- Drives the rotor gear of a toy quadcopter from its motor; 400,000 a year for four motors per craft.
- Datum: the motor's front face; distances run along its shaft.
- Motor shaft: 1 mm in diameter, 5 mm long. A boss 2.5 mm across stands 0.5 mm off the face.
- Mating gear: acetal, 31 teeth, module 0.3, 20°, profile shift −0.25. Its axis is 6.6 mm away, its face lies 2.6 to 4.6 mm from the datum and floats by 0.2 mm either way.
- Motor and pinion go in together through a 5.1 mm hole. A wall follows at 5.4 mm.
- Torque 1.3 mN·m at 29,300 rpm, and 3.2 mN·m when the rotor is blocked.
- It must not slip on the plain shaft.

The centre distance settles the tooth count: 2 × 6.6/0.3 − 31 = 13. At 20° a pinion with 13 teeth is undercut unless it is shifted by about 0.24, so it takes +0.25, which also matches the gear's −0.25. The tip diameter of 4.65 mm passes the 5.1 mm hole.

The teeth are 3 mm wide, so the 2 mm gear stays fully in mesh as it floats. With the rotor blocked the tooth force is 3.2/1.95 = 1.6 N, about 9 MPa at the tooth root. Moulded PA6 carries that and makes a dissimilar pair with the acetal gear.

The bore is 0.95 mm for a press fit on the 1 mm shaft. A plain hub, 2.8 mm across and 1 mm long, adds grip and has a lead-in at the motor's side. The bore stretches by 5 %, so its grip after creep must be tested.

The part in CadQuery (millimetres):

```python
"""Pinion. z = 0 is the free end of the teeth, 4.9 mm from the motor's front face; +z runs back toward the motor."""

from math import acos, cos, degrees, pi, radians, sin, tan
import cadquery as cq

DRAFT = 1
MOTOR_SHAFT_D = 1
MODULE = 0.3
PINION_TEETH = 13
SHIFT = 0.25
BACKLASH = 0.1
PINION_W = 3
PINION_PRESS = 0.05


def polar(r, angle):
    return r * cos(radians(angle)), r * sin(radians(angle))


def gear_plan(teeth, shift, thinned):
    """Involute teeth, 20 degrees; one tooth points along +x."""
    pitch = MODULE * teeth / 2
    base, root, tip = pitch * cos(radians(20)), pitch - MODULE * (1.25 - shift), pitch + MODULE * (1 + shift)
    involute = lambda r: tan(acos(base / r)) - acos(base / r)
    half = lambda r: degrees((MODULE * (pi / 2 + 2 * shift * tan(radians(20))) - thinned) / (2 * pitch) + involute(pitch) - involute(max(r, base)))
    low = max(base, root)
    mid = (2 * low + tip) / 3
    plan = cq.Workplane("XY").moveTo(*polar(root, half(low) - 360 / teeth))
    for k in range(teeth):
        a = 360 * k / teeth
        plan = plan.lineTo(*polar(root, a - half(low)))
        if root < low:
            plan = plan.lineTo(*polar(low, a - half(low)))
        plan = (
            plan.threePointArc(polar(mid, a - half(mid)), polar(tip, a - half(tip)))
            .lineTo(*polar(tip, a + half(tip)))
            .threePointArc(polar(mid, a + half(mid)), polar(low, a + half(low)))
        )
        if root < low:
            plan = plan.lineTo(*polar(root, a + half(low)))
    return plan.close()


pinion = (
    gear_plan(PINION_TEETH, SHIFT, BACKLASH / 4)
    .extrude(PINION_W)
    .union(cq.Workplane("XY", origin=(0, 0, PINION_W)).circle(2.8 / 2).extrude(1, taper=DRAFT))
    .faces(">Z")
    .workplane(origin=(0, 0, PINION_W + 1))
    .cskHole(MOTOR_SHAFT_D - PINION_PRESS, MOTOR_SHAFT_D + 0.3, 2 * 35)
)

result = pinion
```
